- Job: guide a solenoid's plunger, hold its fixed core and carry the coil.
- Datum: outer face of the valve's end cover; mm, outward positive.
- Cover: M12 x 0.5 thread down to -6; at its mouth an O-ring 12 x 1.5 in a recess 15.4 wide and 1.2 deep.
- Plunger: 7.1 in diameter; its 9 mm flange comes out as far as -5.4. Its spring, 8.7 outside, pushes against the tube at -0.5.
- Fixed core: 7.22 spigot, 8.9 beyond it; the two are joined for good at 21.
- Coil: 9.1 bore. Its steel yoke rests on the tube at 3, inside a round recess 20.4 wide.
- The magnetic field must cross the wall, not run along it.
- 10 bar inside; damp air outside.
- Tightened with a spanner. 4,000 a year.

The wall sits between yoke and plunger, so it must be non-magnetic and thin. I choose 304 stainless with an 8.9 outside and 7.2 bore. The 0.85 wall carries 10 bar with 1 × 3.6 / 0.85 = 4.2 MPa; stiffness in turning matters more than strength.

One piece from hexagon bar gives spanner flats, sealing face and coil stop together. The 17 hexagon covers the O-ring's 15.4 recess, and its 19.6 corners fit the coil's 20.4. It is 3 thick, which puts the yoke where it belongs.

The threaded nose ends at -5.2, so the plunger's flange stays 0.2 clear at full lift. A 9 bore in the nose takes the spring and ends in a step at -0.5. A relief, 11.2 in diameter, gives the thread a run-out and leaves a 1.1 wall.

The core is pressed in with 0.02 interference. A 0.3 bevel at the tube's end keeps the weld below the surface, so the coil still slides over it.

CAD program (FreeCAD, mm):

```python
"""Guide tube."""

from math import cos, radians, sin

import FreeCAD as App
import Part
from FreeCAD import Vector

LEAD_IN = 0.3  # chamfer that a seal or a sliding piece passes
GUIDE_THREAD = (12, 0.5)
GUIDE_AF, GUIDE_FLANGE, GUIDE_NOSE = 17, 3, 5.2
GUIDE_RELIEF_D, GUIDE_RELIEF = 11.2, 1.2
TUBE_D, TUBE_BORE, TUBE_END, WELD_V = 8.9, 7.2, 21, 0.3  # the V keeps the weld under the surface
SPRING_BORE, SPRING_SEAT = 9, -0.5

corner_r = GUIDE_AF / cos(radians(30)) / 2
corners = [
    Vector(corner_r * cos(radians(a)), corner_r * sin(radians(a)), 0)
    for a in range(0, 360, 60)
]
flange = Part.Face(Part.makePolygon(corners + corners[:1])).extrude(Vector(0, 0, GUIDE_FLANGE))

# thread relief and threaded nose
relief = Part.makeCylinder(GUIDE_RELIEF_D / 2, GUIDE_RELIEF, Vector(0, 0, -GUIDE_RELIEF))
nose = Part.makeCylinder(GUIDE_THREAD[0] / 2, GUIDE_NOSE - GUIDE_RELIEF, Vector(0, 0, -GUIDE_NOSE))
nose = nose.makeChamfer(0.4, [e for e in nose.Edges if e.CenterOfMass.z < -GUIDE_NOSE + 0.01])

# tube
tube = Part.makeCylinder(TUBE_D / 2, TUBE_END - GUIDE_FLANGE, Vector(0, 0, GUIDE_FLANGE))
tube = tube.makeChamfer(WELD_V, [e for e in tube.Edges if e.CenterOfMass.z > TUBE_END - 0.01])

guide = flange.multiFuse([relief, nose, tube])

# spring bore with a flat floor, then the countersunk bore through the tube
spring_depth = GUIDE_NOSE + SPRING_SEAT
seat = Vector(0, 0, SPRING_SEAT)
csk_r = TUBE_BORE / 2 + LEAD_IN
result = (
    guide
    .cut(Part.makeCylinder(SPRING_BORE / 2, spring_depth, Vector(0, 0, -GUIDE_NOSE)))
    .cut(Part.makeCylinder(TUBE_BORE / 2, TUBE_END - SPRING_SEAT + 1, seat))
    .cut(Part.makeCone(csk_r, 0, csk_r, seat))
    .removeSplitter()
)
Part.show(result)
```
